On the inside of an imaging cabinet's door, a raised cover closes an opening in the door's inner plate, seats the catch's striker and presses the safety switch that cuts the UV lamps. With the door shut, x from the centre, y back from the doorway's face and z up from the bench, the plate's face is at y = -2 and its opening is 250 x 340 mm about x = 0, z = 235.5; the foam seal round the cover has inner edges at x = -163 and 169, z = 43 and 428, and bulges when squeezed; and the striker has M3 screws at x = 154, z = 220 and 260. The switch's 12 mm plunger, at x = -150, z = 417, stands out to y = -1 when free, switches after 1.5 mm and has 2.5 mm of travel; the cover faces a chamber where blots glow in the dark, and 300 a year are needed.

The switch sets the thickness. A 3 mm sheet on the plate has its face at y = 1 and presses the plunger 2 mm. A 2 mm sheet would press it 1 mm, and the lamps would not light behind the shut door. A 4 mm sheet would ask for 3 mm of a 2.5 mm travel. Only 0.5 mm is in hand past the switching point, so this is to be tested on built doors.

The liner is flat black ABS, routed from sheet, which needs no tool of its own and no paint. It is not to be laser-cut: ABS melts at the edge and gives off hydrogen cyanide. Black keeps it from throwing light back at the sample, and ABS is less apt than acrylic to crack under the striker's screws.

It measures 330 x 383 mm. That leaves 1 mm to the foam all round, for it to bulge into, and still puts the whole plunger on the sheet. It overlaps the plate's opening by at least 21.5 mm, enough for bonding tape. Two 3.4 mm holes let the striker's screws through to the plate, so the pull of the catch does not hang on the tape.

The part in OpenSCAD (millimetres):

```openscad
// Liner.

$fn = 96;

M3_CLEAR = 3.4;
DOORWAY_X = [-172, 178];  // off centre: the frame round the doorway is wider at the hinges, on the -x side
DOORWAY_Z = [34, 437];
DOORWAY_R = 12;
GAP = 2;
LINER_T = 3;
GASKET_W = 7;
LINER_Y = LINER_T - GAP;
CATCH_X = 154;
CATCH_Z = 240;
STRIKER_SCREWS = [for (s = [-1, 1]) [CATCH_X, CATCH_Z + s * 20]];

// Stands a profile of x and z up at y; it grows towards the front.
module upright(y, t) {
    translate([0, y, 0])
        rotate([90, 0, 0])
            linear_extrude(t)
                children();
}

module circles(d, points) {
    for (p = points)
        translate(p)
            circle(d = d);
}

module doorway(inset = 0) {
    translate([DOORWAY_X[0] + DOORWAY_X[1], DOORWAY_Z[0] + DOORWAY_Z[1]] / 2)
        offset(r = DOORWAY_R - inset)
            square([DOORWAY_X[1] - DOORWAY_X[0] - 2 * DOORWAY_R,
                    DOORWAY_Z[1] - DOORWAY_Z[0] - 2 * DOORWAY_R], center = true);
}

upright(LINER_Y, LINER_T)
    difference() {
        doorway(GAP + GASKET_W + 1);  // the gasket has room to bulge
        circles(M3_CLEAR, STRIKER_SCREWS);
    }
```
